A bought worm wheel has to turn freely on a drive shaft until a sliding coupling locks the two together. This part goes between wheel and shaft.

Take the rear stop, a 20 mm flange, as zero. The shaft is 13.95 mm across up to a shoulder at 19.2 mm. The wheel is 10 mm wide, centred at 8 mm, with a 24 H7 bore and a keyway for a 5 × 5 × 10 mm key. The coupling's face closes at 19 mm. Its four dogs are 6.8 mm wide and 2.5 mm high and lie between 20 and 26 mm diameter, at right angles.

Torque reaches 8.1 Nm either way, and the worm pushes the wheel sideways with up to 70 N. When the coupling is released, the shaft turns inside this part by hand. It runs in lithium grease, 4,000 a year.

The part is a bearing as well as a coupling half, so it is phosphor bronze, turned from bar, running on the steel shaft in a 14 mm bore. The play is 0.05 mm as turned; pressing the wheel on closes the bore by up to 0.02 mm, which leaves about 0.03 mm, and the shaft still turns freely.

The wheel's seat is 24.04 mm, a press fit in the H7 bore. That fit and a 28 mm shoulder at 13 mm hold the wheel against the 70 N; the key carries the torque. The keyseat is 3 mm deep and leaves 2 mm of bronze over the bore.

Two crossing slots, milled 7 mm wide and 3 mm deep in the front face, make all four dog seats. They leave 0.2 mm of width for the dogs to drop in and 0.5 mm below their tips. At 8.1 Nm on an 11.5 mm radius, four dogs sharing the load press with about 23 MPa. The hub is 19 mm long, which leaves 0.2 mm of end play before the shaft's shoulder.

The model, in build123d:

```python
"""Wheel hub. Runs free on the drive shaft; the coupling's dogs fall into its slots."""

from build123d import *

WORM_X = 112
WHEEL_W = 10
WHEEL_BORE = 24
WHEEL_KEY_X = 111.5
WHEEL_KEY_L = 10
WHEEL_GRIP = 0.04  # of the hub in the stock wheel's H7 bore
HUB_X, HUB_L, HUB_BORE, HUB_D = 104, 19, 14, 28
KEY_W = 5
KEY_SUNK = 3
DOG_SLOT_W = 7
DOG_SLOT_H = 3
EDGE = 0.5
WHEEL_X = WORM_X - WHEEL_W / 2


def turned(outline):
    """The solid of revolution about Z with this outline of (diameter, z) corners."""
    with BuildPart() as part:
        with BuildSketch(Plane.XZ):
            Polygon(*[(d / 2, z) for d, z in outline], align=None)
        revolve(axis=Axis.Z)
    return part.part


def land(d, z0, z1, start=EDGE, end=EDGE):
    """Corners of one diameter from z0 to z1, with a chamfer at either end; a bore's chamfers are negative."""
    return [(d - 2 * start, z0)] * bool(start) + [(d, z0 + abs(start)), (d, z1 - abs(end))] + [(d - 2 * end, z1)] * bool(end)


HUB_SHOULDER = WHEEL_X + WHEEL_W - HUB_X
HUB_OUTLINE = land(WHEEL_BORE + WHEEL_GRIP, 0, HUB_SHOULDER, EDGE, 0) + land(HUB_D, HUB_SHOULDER, HUB_L, 0.3, 0.3)
HUB_INSIDE = land(HUB_BORE, 0, HUB_L, -0.3, -0.3)

with BuildPart() as hub:
    add(turned(HUB_OUTLINE + HUB_INSIDE[::-1]))
    with BuildSketch(Plane.XY.offset(HUB_L)):
        Rectangle(2 * HUB_D, DOG_SLOT_W)
        Rectangle(DOG_SLOT_W, 2 * HUB_D)
    extrude(amount=-DOG_SLOT_H, mode=Mode.SUBTRACT)
    with BuildSketch(Plane.YZ.offset(WHEEL_BORE / 2 - KEY_SUNK)), Locations((0, WHEEL_KEY_X - HUB_X)):
        SlotOverall(WHEEL_KEY_L, KEY_W, rotation=90)
    extrude(amount=KEY_W, mode=Mode.SUBTRACT)

result = hub.part
```
